- Job: fills the gap between a cooking hole in a wood stove's iron top and the small lid at its centre. It lifts out so that a large pot can stand over the flame.
- Datum: the cooking face, which ring and lid must continue level.
- Seat in the top: recess 236 mm across and 5 mm deep, with a 2 mm round in its bottom corner, then an opening 218 mm across. The top is 16 mm deep here.
- Lid to be carried: 142 mm across down to 5 mm, 124 mm across below that, 9 mm thick in all.
- Load: pots up to 400 N.
- Flame beneath, perhaps 600 K above room temperature; spills from above.
- It must never jam when hot.
- 4,000 a year.

Flame, pots and a flat face point to grey iron, sand-cast, with the cooking face polished and oiled. The ring is 9 mm thick with a step at 5 mm on both edges, so it hangs in the top just as the lid hangs in it.

Outside it is 232 mm across, which leaves 2 mm all round. Heated by 600 K it grows 232 x 12e-6 x 600 = 1.7 mm in diameter, against 4 mm available. Pushed fully to one side, its rim still laps the seat by 5 mm. It doesn't lie flat there, though: the 2 mm rounds in the corners of seat and ring start where the edges of the cold, centred ring and its seat end. Growing 0.85 mm a side in a cold top, the ring climbs them by at most 2 - sqrt(2² - 0.85²) = 0.2 mm, which a pot won't notice, and as the seat opens upward it can't wedge. Against the wall of the recess it would stand over 1 mm proud, and nobody centres a ring that closely over a fire, so as drawn it misses the level face. Its lower outer edge must get a 2 mm bevel, and the part below the step must be 210 mm across instead of 214. Pushed 2 mm aside, the flat under the rim then runs from 105 + 2 + 2 = 109 mm to 116 - 2 + 2 = 116 mm from the middle of the seat, which is just the seat's own flat, and on the far side 3 mm still bears. The lid sits in the ring in the same way and needs the same bevel, with 120 mm instead of 124 below its step.

The recess for the lid is 146 mm across over a 128 mm opening, again with 2 mm of play and the same rounds. That leaves a ledge 9 mm wide and 4 mm thick, about as thin as I want to cast. With 400 N on the lid the ledge sees only about 2 MPa in bending. The upright faces have 3 degrees of draft to leave the sand, and the outer one below the step has 3.7.

The model, in CadQuery:

```python
"""Ring."""

from math import radians, tan
import cadquery as cq

STEP = 5
COVER_T = 9
LEDGE = 9
SEAT_PLAY = 2
SAND_DRAFT, SAND_R = 3, 2
RING_D = 236
LID_D = 146


def turned(*profile):
    """Solid of revolution about Z from (radius, height) points."""
    return cq.Workplane("XZ").polyline(profile).close().revolve(360, (0, 0), (0, 1))


def seat(d, depth):
    """Stepped hole for a ring or lid."""
    r, slope = d / 2, tan(radians(SAND_DRAFT))
    body = turned((0, 0), (r + STEP * slope, 0), (r, -STEP), (r - LEDGE, -STEP), (r - LEDGE + (depth - STEP) * slope, -depth), (0, -depth))
    # outer corner of the ledge: third smallest circle
    return body.edges("%CIRCLE").edges(cq.selectors.RadiusNthSelector(2)).fillet(SAND_R)


def cover(d):
    """Stepped iron disc that lies flush in a seat of that diameter."""
    r, draft = d / 2 - SEAT_PLAY, STEP * tan(radians(SAND_DRAFT))
    body = turned((0, 0), (r - draft, 0), (r, -STEP), (r - LEDGE, -STEP), (r - LEDGE - draft, -COVER_T), (0, -COVER_T))
    # inner corner of the step: second smallest circle
    return body.edges("%CIRCLE").edges(cq.selectors.RadiusNthSelector(1)).fillet(SAND_R)


result = cover(RING_D).cut(seat(LID_D, COVER_T))
```
